This is one half of the housing that joins a drone's rotor motor to its arm; a mirrored half meets it on the vertical plane through the arm. The datum is where the rotor's axis crosses that of the 40 mm arm tube, which ends 22 mm further out and has a 4.1 mm cross hole at the datum. The motor's flat deck lies 40 mm up. Its feet reach down to 23 mm, with outer faces 14 mm from the middle plane and M4 threads at 16 mm either way along the tube, 30 mm up. On rear arms a nozzle bracket screws on from below with 2.9 mm tapping screws, 24 mm under the axis, at 16 mm either way and 19 mm aside. There an 8 mm hose drops through at 40 mm outboard, with a 4 mm lead 9 mm beside it. The motor lifts up to 210 N and twists with 9.5 N m, in spray and sun. Make 12,000 a year.

A hollow half-shell in PA6-GF30 suits this: the shape is all ribs and bosses that draw toward the middle plane, and 12,000 a year pay for the mould.

Walls are 3 mm, thinned to 1.6 mm in three shallow panels on the outer face. Two 5 mm ribs stand directly under the motor's screws, 16 mm each side of the rotor's axis, and are bored to 40 mm to seat on the tube. The motor's twist becomes 9.5 N m / 32 mm = 300 N on them. The half stops 0.3 mm short of the middle plane, so the bolts squeeze the tube instead of closing the shell on itself.

One bolt passes through the tube's cross hole and keys the base against turning; the other sits beyond the tube's end. Bosses end at the feet's outer faces, so the motor's screws pull on solid plastic. The floor has a 12 mm hole, half in each shell, for the hose, with a slot for the lead. Pilots for the bracket are drilled, since they lie across the pull.

CAD program (build123d, mm):

```python
"""Motor base left. From the datum, x runs outward along the tube and y up; this half lies at negative z."""

from build123d import *

TUBE_D = 40
TUBE_END = 22
BASE_W, DECK, BASE_BOTTOM, BASE_SCREW_X, BASE_SCREW_Z, BASE_BOLT = 26, 40, -24, 16, 30, (31, -15)
FOOT_Y = 14
HOSE_X = 40
BRACKET_SCREW_Y = 19
CLAMP_GAP = 0.3


def facing(at, way, x_dir=None):
    """A place whose z looks along way."""
    return Plane(origin=at, z_dir=way, x_dir=x_dir).location


def disc(d, x=0, y=0):
    with BuildSketch() as sketch:
        with Locations((x, y)):
            Circle(d / 2)
    return sketch.face()


def outline(*corners):
    """A polygon; a third number rounds that corner."""
    with BuildSketch() as sketch:
        Polygon(*[c[:2] for c in corners], align=None)
        for c in corners:
            if len(c) > 2 and c[2]:
                fillet(sketch.vertices().sort_by_distance((*c[:2], 0))[0], c[2])
    return sketch.face() if sketch.face().normal_at().Z > 0 else -sketch.face()


def rect(w, h, r=0, x=0, y=0):
    return outline(*[(x + i * w / 2, y + j * h / 2, r) for i, j in ((-1, -1), (1, -1), (1, 1), (-1, 1))])


def prism(sketch, z0, z1, taper=0, on=Plane.XY):
    """The sketch extruded from z0, narrowing toward z1 by the draft angle taper."""
    with BuildPart() as part:
        extrude(sketch, amount=abs(z1 - z0), dir=(0, 0, 1))
        if taper:
            draft(part.faces().sort_by(Axis.Z)[1:-1], Plane.XY, taper)
    body = part.solid() if z1 > z0 else part.solid().mirror(Plane.XY)
    return (on.location if isinstance(on, Plane) else on) * Pos(0, 0, z0) * body


def pad(sketch, z0, z1, taper=0, on=Plane.XY):
    add(prism(sketch, z0, z1, taper, on))


def pocket(sketch, z0, z1, taper=0, on=Plane.XY):
    add(prism(sketch, z0, z1, taper, on), mode=Mode.SUBTRACT)


def lathed(*profile, on=Plane.XY):
    """The (r, z) profile revolved about z."""
    section = Plane.XZ * outline(*profile)
    with BuildPart() as part:
        revolve(section, Axis.Z)
    return (on.location if isinstance(on, Plane) else on) * part.solid()


def turn(*profile, on=Plane.XY, mode=Mode.ADD):
    add(lathed(*profile, on=on), mode=mode)


def holes(d, spots, z0, z1, on=Plane.XY):
    add([prism(disc(d, *spot), z0, z1, 0, on) for spot in spots], mode=Mode.SUBTRACT)


def drilled(table):
    """Jig holes: (place whose z looks out of the hole, diameter, depth, blind)."""
    for place, d, depth, *blind in table:
        turn((0, 1), (d / 2, 1), (d / 2, -depth), (0, -depth - (0.3 * d if blind else 0)), on=place, mode=Mode.SUBTRACT)


def base_outline(inset=0):
    x0, x1, y0, y1 = -26 + inset, 53 - inset, BASE_BOTTOM + inset, DECK - inset
    return outline((x0, y0, 4.5 - inset), (x1, y0, 5 - inset), (x1, 14, 8), (x1 - 9, y1, 5 - inset), (x0, y1, 4.5 - inset))


def base_holes(side):
    return [(facing((x, BASE_BOTTOM + 0.2, side * BRACKET_SCREW_Y), (0, -1, 0)), 2.3, 12, True) for x in (-BASE_SCREW_X, BASE_SCREW_X)]


def base_moulding(side=1):
    screws, inner = [(x, BASE_SCREW_Z) for x in (-BASE_SCREW_X, BASE_SCREW_X)], BASE_W - 3
    with BuildPart() as base:
        pad(base_outline(), 0, BASE_W, 0.55)
        pocket(base_outline(3), 0, inner, 0.55)
        for x in (-BASE_SCREW_X, BASE_SCREW_X):
            pad(rect(5, 44.5, 0, x, -0.75), inner + 0.5, 0, 0.55)
            pad(rect(6.1, 13, 0, x, BASE_BOTTOM + 7.5), inner + 0.5, 14, 0.55)
        for spot in screws:
            pad(disc(9, *spot), inner + 0.5, FOOT_Y, 0.55)
        pad(disc(9, *BASE_BOLT), inner + 0.5, 0, 0.55)
        pad(rect(3.4, 5, 0, BASE_BOLT[0], BASE_BOTTOM + 4), inner + 0.5, 0, 0.55)
        pad(disc(10), inner + 0.5, 17, 0.55)  # round the bolt that keys it to the tube
        holes(TUBE_D, [(0, 0)], -30, TUBE_END + 0.2, on=Plane.YZ)
        pocket(disc(4.3), BASE_W, 17, 0.55)
        pocket(rect(42.8, 8, 0, 0, DECK - 1.5), 0, FOOT_Y + 0.2, 0.55)
        holes(12, [(HOSE_X, 0)], 19, 26, on=Plane.XZ)
        pocket(rect(4.4, 8, 0, HOSE_X, BASE_BOTTOM + 1), 0, 11, 0.55)
        for spot in screws + [BASE_BOLT]:
            pocket(disc(4.8, *spot), BASE_W, 0, 0.55)
        for panel in (rect(20, 24, 2, 0, 20), rect(34, 11, 2, -2, -12), rect(4, 34, 1, 43, 4)):
            pocket(panel, BASE_W, BASE_W - 1.4, 3)
        split(bisect_by=Plane.XY.offset(CLAMP_GAP))
        if side < 0:
            mirror(about=Plane.XY, mode=Mode.REPLACE)
    return base.part


side = -1

with BuildPart() as base:
    add(base_moulding(side))
    drilled(base_holes(side))

result = base.part
```
